One flat member links a robot's shoulder drive to its elbow unit. Datum: shoulder pitch axis, x outward, z up along the arm, in mm. Ten a year; one design must serve left and right arms.

- Top: drive output at x = 36, with four M4 screws on a 25 circle at 45° and dowels of 4 mm at y 0, z ±12.5.
- Bottom: elbow unit's mount against x = 36, z −186 to −164, with M3 screws at z −183 (y −15, 0, 15) and z −169 (y ±13). Under it the elbow's yoke turns, its top at z −187.
- Covers outside, from x = 44: M3 threads at y 6 or −6, mirrored between arms, at z −32, −131, −155. Between z −170 and −30 they also close in beside the plate, to y ±21.8 at x = 44; below that, down to z −186, and above it, up to z 6, they leave ±22.3.
- Inside, a fixed shoulder part sweeps radius 36 about the pitch axis up to x = 35. A drum of radius 28 stands on the arm's axis, z −180 to −142. Below z −37 a wall of the front cover reaches x = 36 and comes to 13.3 from y = 0, on one side only, mirrored between arms.
- Loads: 54 N m about the pitch axis, and 17 N m bending across the flat when the loaded arm is held out sideways.

The covers start 8 mm outside the drive's face, so the plate is 8 mm thick. Held out sideways, the arm bends it in that thin direction. The stress is modest: where two cover holes cross the 38 mm waist, 17 N m gives about 50 MPa. Stiffness is the concern, because the hand hangs far beyond.

I therefore mill the plate as a channel from 7075-T6. Two ribs, 4.5 mm thick and 8 mm high, stand on the inner face. They add a quarter to the section's area and raise its second moment from 1,620 to about 5,730 mm⁴, 3.5 times.

The ribs run from z = −44 to −160. Above, they would come near the shoulder part's sweep; below, the elbow's mount begins. Beside the drum they keep about 1 mm.

The cover holes are tapped in both rows, so one plate serves both arms. Countersunk screws keep the outer face flush under the covers.

CAD program (build123d, mm):

```python
"""Arm plate."""

import math
from types import SimpleNamespace as Sizes
from build123d import *

SHOULDER_OUT = 6
UPPER_ARM = 230
CLEARANCE = {2: 2.4, 2.2: 2.6, 2.5: 2.9, 2.9: 3.4, 3: 3.4, 4: 4.5, 5: 5.5, 6: 6.6}
HEAD = {2: 3.8, 2.2: 4.2, 2.5: 4.5, 2.9: 5.5, 3: 5.5, 4: 7, 5: 8.5, 6: 10}
SUNK_HEAD = 2.24  # ISO 10642 head, in diameters
SLIP = 0.02  # play of a dowel or spigot in the piece that it locates
X, Y, Z = Vector(1, 0, 0), Vector(0, 1, 0), Vector(0, 0, 1)
CUT = Mode.SUBTRACT
BOTH = (1, -1)


class Screws:
    """A set of equal screws: where their heads seat, the way they are driven, and the thickness that they pass before the thread."""

    def __init__(self, kind, d, length, grip, way, seats):
        self.kind, self.d, self.length, self.grip, self.way, self.seats = kind, d, length, grip, way, [Vector(p) for p in seats]
        self.name = {"cap": f"Cap screw M{d}x{length}", "sunk": f"Countersunk screw M{d}x{length}", "button": f"Button screw M{d}x{length}",
                     "tapping": f"Tapping screw {d}x{length}"}[kind]

    def mirrored(self, side=-1):
        """The set for the other side of x = 0."""
        return Screws(self.kind, self.d, self.length, self.grip, flip(self.way, side), [flip(p, side) for p in self.seats])

    def seen_from(self, place):
        """The set in the frame of a piece that stands at place."""
        back = place.inverse()
        return Screws(self.kind, self.d, self.length, self.grip, turned_by(back, self.way), [moved_by(back, p) for p in self.seats])


class Dowels:
    """A set of equal dowels: where they cross the joint, the way into the piece that they are pressed into, and how deep they sit there."""

    def __init__(self, d, length, deep, way, spots):
        self.d, self.length, self.deep, self.way, self.spots = d, length, deep, way, [Vector(p) for p in spots]
        self.name = f"Dowel {d}x{length}"

    def mirrored(self, side=-1):
        return Dowels(self.d, self.length, self.deep, flip(self.way, side), [flip(p, side) for p in self.spots])

    def seen_from(self, place):
        back = place.inverse()
        return Dowels(self.d, self.length, self.deep, turned_by(back, self.way), [moved_by(back, p) for p in self.spots])


def flip(point, side):
    x, y, z = point
    return Vector(side * x, y, z)


def moved_by(place, point):
    return (place * Location(Vector(point))).position


def turned_by(place, way):
    return moved_by(place, way) - place.position


def polar(radius, angle):
    return radius * math.cos(math.radians(angle)), radius * math.sin(math.radians(angle))


def circle_of(diameter, count, first=45):
    return [polar(diameter / 2, first + k * 360 / count) for k in range(count)]


def aim(origin, z_dir, x_dir=None):
    """A place whose z looks along z_dir; x as near to x_dir as it can be."""
    z_dir = Vector(z_dir).normalized()
    x_dir = Vector(x_dir) if x_dir is not None else X if abs(z_dir.X) < 0.9 else Y
    return Location(Plane(Vector(origin), x_dir=x_dir - z_dir * x_dir.dot(z_dir), z_dir=z_dir))


PLATE_GRIP = 0.02  # N7 seat of a flanged bearing in an aluminium plate


def bearing(name, bore, outside, width, grams, flange=0):
    return Sizes(name=name, bore=bore, outside=outside, width=width, grams=grams, flange=flange, seat=outside - PLATE_GRIP)


TAIL = bearing("ball bearing MR115-2Z", 5, 11, 4, 1.5)
END_PLAY = 0.05  # of a ring that is only shut in
BOARD = 1.6
DRIVE_BOARD = Sizes(d=36, holes=(-14, 14), hole=2.2, post=5, stand=2, receptacle=1.5, phases=[polar(16.2, 21 * k - 90) for k in (-1, 0, 1)], mouth=16.3)


def motor(outside, stack, gap, bore, winding, rated, peak, rpm, grams, pins=0):
    """Wound to order; torque goes with the stack's volume, from the stock 40 x 8 (0.1 N m) and 50 x 14 (0.42 N m). pins: how far its phase pins reach along z, if it has any."""
    return Sizes(outside=outside, stack=stack, gap=gap, bore=bore, winding=winding, rated=rated, peak=peak, rpm=rpm, grams=grams, pins=pins)


CUP_BOSS = 3.5
DISC_SINK = 2
SIZE_17 = Sizes(name="Size 17", frame="Size 17", outside=69, plate=8, flange=38, output=25, mount=62, bearing=bearing("sealed crossed roller bearing", 30, 55, 10, 120), cup=12, boss=27, cup_circle=19,
                teeth=43.2, spline=33.5, width=6.5, spline_d=60, tie_circle=54, hub=43, shaft=bearing("ball bearing 688-2Z", 8, 16, 5, 4), stack=52, magnet=68, back=76, length=79,
                motor=motor(46, 13, 30, 22, 3.5, 0.33, 0.93, 3500, (100, 34), 3.3), tie=50, spline_holes=12, cable=70, rated=24, peak=54, grams=(75, 30, 45))
SIZE_14 = Sizes(name="Size 14", frame="Size 14", outside=56, plate=6, flange=33, output=24, mount=48.5, bearing=bearing("sealed crossed roller bearing", 25, 41, 8, 50), cup=10, boss=23, cup_circle=17,
                teeth=35.6, spline=28.5, width=6, spline_d=50, tie_circle=44, hub=36.5, shaft=bearing("ball bearing MR126-2Z", 6, 12, 4, 2), stack=43.5, magnet=57, back=65, length=68,
                motor=motor(38, 11, 25, 18, 2.8, 0.12, 0.35, 3500, (66, 21), 3.5), tie=45, spline_holes=6, cable=59, rated=7.8, peak=28, grams=(45, 18, 27))
HEAVY = Sizes(**{**vars(SIZE_17), "frame": "Heavy", "outside": 79, "flange": 48, "output": 34, "mount": 72, "bearing": bearing("sealed crossed roller bearing", 40, 65, 10, 150)})
HEAVY_BOLTS = [(u * 9, v * 13) for u in BOTH for v in BOTH]
for size in (SIZE_17, SIZE_14, HEAVY):
    size.deck = size.bearing.width - DISC_SINK  # where flange and disc meet
    size.tail = size.deck - TAIL.width - END_PLAY
    size.mount_screws = Screws("sunk", 3, size.plate + 6, size.plate, Z, [(u, v, -size.plate) for u, v in circle_of(size.mount, 6, 30 * (size is HEAVY))])
    size.cup_dowels = Dowels(3, 12, 4.5, -Z, [(u, v, size.deck) for u, v in circle_of(size.cup_circle, 2, 30)])
    size.output_dowels = Dowels(4, 8, 4, Z, [(u, v, -size.plate - 1) for u, v in circle_of(size.output, 2, 90)])
    size.tie_screws = Screws("cap", 3, size.tie, size.length - size.spline, -Z, [(u, v, size.length) for u, v in circle_of(size.tie_circle, 6, 0)])
    size.cup_screws = Screws("cap", 3, 12, size.cup + CUP_BOSS - size.deck, -Z, [(u, v, size.cup + CUP_BOSS) for u, v in circle_of(size.cup_circle, 6, 0)])
    size.board_screws = Screws("cap", 2, 6, BOARD, Z, [(x, 0, size.back - DRIVE_BOARD.stand - BOARD) for x in DRIVE_BOARD.holes])
    size.output_screws = lambda grip, g=size: Screws("sunk", 4, grip + 6 - grip % 2, grip, Z, [(u, v, -g.plate - 1 - grip) for u, v in circle_of(g.output, 4)])
HEAVY.output_screws = lambda grip: Screws("cap", 6, 16 if grip <= 8 else 25, grip, Z, [(u, v, -HEAVY.plate - 1 - grip) for u, v in HEAVY_BOLTS])
CHEEK = Sizes(inner=36, outer=44, end=41)
SHOULDER_FACE = CHEEK.end - SIZE_17.plate
ARM_PLATE = Sizes(inner=CHEEK.end - SHOULDER_OUT + 1, outer=CHEEK.end - SHOULDER_OUT + 9, half=22, waist=19)
ARM_RIBS = Sizes(inner=8, outer=12.5, height=8, top=-44, bottom=-160)  # they make the arm plate a channel
ELBOW_YOKE = Sizes(inner=31, outer=37, radius=33, deck=36, top=43)
TWIST_FACE = ELBOW_YOKE.top + SIZE_14.plate + 1 - UPPER_ARM
ARM_BASE_SCREWS = Screws("sunk", 3, 16, 8, -X, [(ARM_PLATE.outer, y, TWIST_FACE - 3) for y in (-15, 0, 15)])
ARM_HEEL_SCREWS = Screws("sunk", 3, 14, 8, -X, [(ARM_PLATE.outer, y, TWIST_FACE + 11) for y in (-13, 13)])
ARM_COVER = Sizes(top=-37, bottom=TWIST_FACE - SIZE_14.plate, tongue=6, front=(-32, -155), rear=(-32, -131))


def outline(corners):
    """A face through (u, v) corners; a third number rounds that corner."""
    points, runs = [Vector(c[0], c[1]) for c in corners], []
    for k, corner in enumerate(corners):
        here, radius = points[k], corner[2] if len(corner) > 2 else 0
        back, on = (points[k - 1] - here).normalized(), (points[(k + 1) % len(points)] - here).normalized()
        half = math.radians(back.get_angle(on)) / 2
        if radius:
            run = radius / math.tan(half)
            runs.append((here + back * run, here + (back + on).normalized() * (radius / math.sin(half) - radius), here + on * run))
        else:
            runs.append((here,))
    return joined(runs)


def joined(runs):
    """A face from arcs (three points) and corners (one point), with straight lines between them."""
    edges = []
    for run, following in zip(runs, runs[1:] + runs[:1]):
        if len(run) == 3:
            edges.append(Edge.make_three_point_arc(*run))
        if (run[-1] - following[0]).length > 1e-5:
            edges.append(Edge.make_line(run[-1], following[0]))
    return Face(Wire(edges))


def rect(u0, u1, v0, v1, radius=0):
    return outline([(u0, v0, radius), (u1, v0, radius), (u1, v1, radius), (u0, v1, radius)])


def symmetric(half):
    """All corners of an outline, from those with u >= 0."""
    return [*half, *((-c[0], *c[1:]) for c in reversed(half) if c[0])]


def prism(axis, face, start, end, mode=Mode.ADD, at=Location()):
    """Extrudes a sketch along x (u, v are y, z), y (x, z) or z (x, y)."""
    start, end = sorted((start, end))
    plane = {"x": Plane.YZ.offset(start), "y": Plane.XZ.offset(-end), "z": Plane.XY.offset(start)}[axis]
    extrude(face.moved(at * plane.location), amount=end - start, dir=turned_by(at, plane.z_dir), mode=mode)


def block(x0, x1, y0, y1, z0, z1, mode=Mode.ADD, at=Location()):
    prism("z", rect(x0, x1, y0, y1), z0, z1, mode, at)


def half_section(corners):
    """The sketch of a round piece from (radius, z) corners; a third number chamfers that corner."""
    points, spots = [Vector(c[0], 0, c[1]) for c in corners], []
    for k, corner in enumerate(corners):
        sides = (points[k - 1], points[(k + 1) % len(points)])
        spots += [points[k] + (p - points[k]).normalized() * corner[2] for p in sides] if len(corner) > 2 else [points[k]]
    return Face(Wire.make_polygon(spots))


def bored(corners, spots, way):
    """Cuts holes of one (radius, depth) profile."""
    tool = Solid.revolve(half_section(corners), 360, Axis.Z)
    add([tool.moved(aim(p, way)) for p in spots], mode=CUT)


def holes(diameter, spots, way, depth, lead_in=0):
    """Through holes; lead_in chamfers the mouth."""
    mouth = [(diameter / 2 + lead_in, 0), (diameter / 2, lead_in)] if lead_in else [(diameter / 2, 0)]
    bored([(0, 0), *mouth, (diameter / 2, depth), (0, depth)], spots, way)


def clear(screws, above=0):
    """Clearance holes for a set of screws, with room for the heads so far above their seats."""
    r, deep = CLEARANCE[screws.d] / 2, screws.grip + 0.01
    head = SUNK_HEAD * screws.d / 2 if screws.kind == "sunk" else HEAD[screws.d] / 2 + 0.5
    seat = [(head, 0), (r, head - r)] if screws.kind == "sunk" else [(head, 0), (r, 0)] if above else [(r, 0)]
    bored([(0, -above), *([(head, -above)] if above else []), *seat, (r, deep), (0, deep)], screws.seats, screws.way)


def dowel_holes(dowels, wall):
    """Reamed holes in the piece that slips over the dowels."""
    holes(dowels.d + SLIP, dowels.spots, -dowels.way, wall)


def pitch_output_place():
    """The shoulder drive's mounting face, in the upper arm's frame."""
    return aim((SHOULDER_FACE - SHOULDER_OUT, 0, 0), -X, Y)


def arm_drive_screws():
    return SIZE_17.output_screws(ARM_PLATE.outer - ARM_PLATE.inner).seen_from(pitch_output_place().inverse())


a = ARM_PLATE
with BuildPart() as plate:
    prism("x", outline(symmetric([(a.half, ARM_COVER.bottom - 0.6), (a.half, ARM_COVER.bottom + 8, 4), (a.waist, ARM_COVER.bottom + 14, 4), (a.waist, -28, 10), (a.half, -18, 10), (a.half, a.half, a.half - 0.1)])), a.inner, a.outer)
    for side in BOTH:
        block(a.inner - ARM_RIBS.height, a.inner, side * ARM_RIBS.inner, side * ARM_RIBS.outer, ARM_RIBS.bottom, ARM_RIBS.top)
    clear(arm_drive_screws())
    dowel_holes(SIZE_17.output_dowels.seen_from(pitch_output_place().inverse()), a.outer - a.inner)
    clear(ARM_BASE_SCREWS)
    clear(ARM_HEEL_SCREWS)
    holes(3, [(a.outer, y, z) for z in {*ARM_COVER.front, *ARM_COVER.rear} for y in (-6, 6)], -X, a.outer - a.inner)  # both rows, so that it serves either arm

result = plate.part
```
